In a breaker's short-circuit trip, a coil pulls an iron plunger up against a fixed pole. Design that pole. It hangs from a steel yoke 0.8 mm thick with a 3.05 mm hole; the yoke's underside is the datum. A plastic tube surrounds the pole, with a bore of 4.32 mm at the datum that widens to 4.42 mm at 5.4 mm below. The plunger, 4.2 mm in diameter, rests with its top 7.9 mm below the datum and must rise 2.5 mm until iron meets iron. Its return spring, 2.0 mm outside with 13 coils of 0.2 mm wire, is 6.7 mm long at rest and has to find its upper seat in the pole. A 1.3 mm plastic rod on the plunger passes right through pole and yoke. The pole takes the plunger's blow at every short circuit. Quantity: 2,000,000 a year.

The pole must carry flux, stop the plunger, seat the spring and let the rod through. Low-carbon steel C10C is magnetically soft and also heads well cold, so I head and pierce it, then zinc plate it.

It is 4.2 mm in diameter, the same as the plunger, and clears the tube by 0.06 mm a side at the top. Its length of 5.4 mm leaves the plunger its 2.5 mm of stroke.

The spring sits in a 2.2 mm bore, 4.2 mm deep. When the plunger closes, the spring shortens to 4.2 mm and disappears in the bore. Its 13 coils are solid at 2.6 mm, so they don't hold the iron apart. A ring 1 mm wide remains as the pole face. Above the spring, a 1.5 mm hole guides the rod with 0.1 mm a side.

A 3 mm spigot goes through the yoke and is staked over to 3.6 mm. This needs no extra fastener, and the shoulder below takes the plunger's blow.

The part in OpenSCAD (millimetres):

```openscad
// Core.

$fn = 96;

PLUNGER_SPRING_FITTED = 6.7;
YOKE_T = 0.8;
CORE_D = 4.2;
CORE_LENGTH = 5.4;
SPIGOT_D = 3;
STAKE = [3.6, 0.4];  // diameter, height
SPRING_BORE = 2.2;
STROKE = 2.5;
STRIKER_D = 1.3;

CORE_BORE = STRIKER_D + 0.2;
CORE_SEAT = PLUNGER_SPRING_FITTED - STROKE - CORE_LENGTH;

bore = CORE_BORE / 2;
top = YOKE_T + STAKE[1];

// A round piece from its half section (r, z).
module turning(profile) {
    rotate_extrude()
        polygon(profile);
}

turning([
    [bore, top],
    [STAKE[0] / 2, top],
    [STAKE[0] / 2, YOKE_T],
    [SPIGOT_D / 2, YOKE_T],
    [SPIGOT_D / 2, 0],
    [CORE_D / 2, 0],
    [CORE_D / 2, -CORE_LENGTH],
    [SPRING_BORE / 2, -CORE_LENGTH],
    [SPRING_BORE / 2, CORE_SEAT],
    [bore, CORE_SEAT]
]);
```
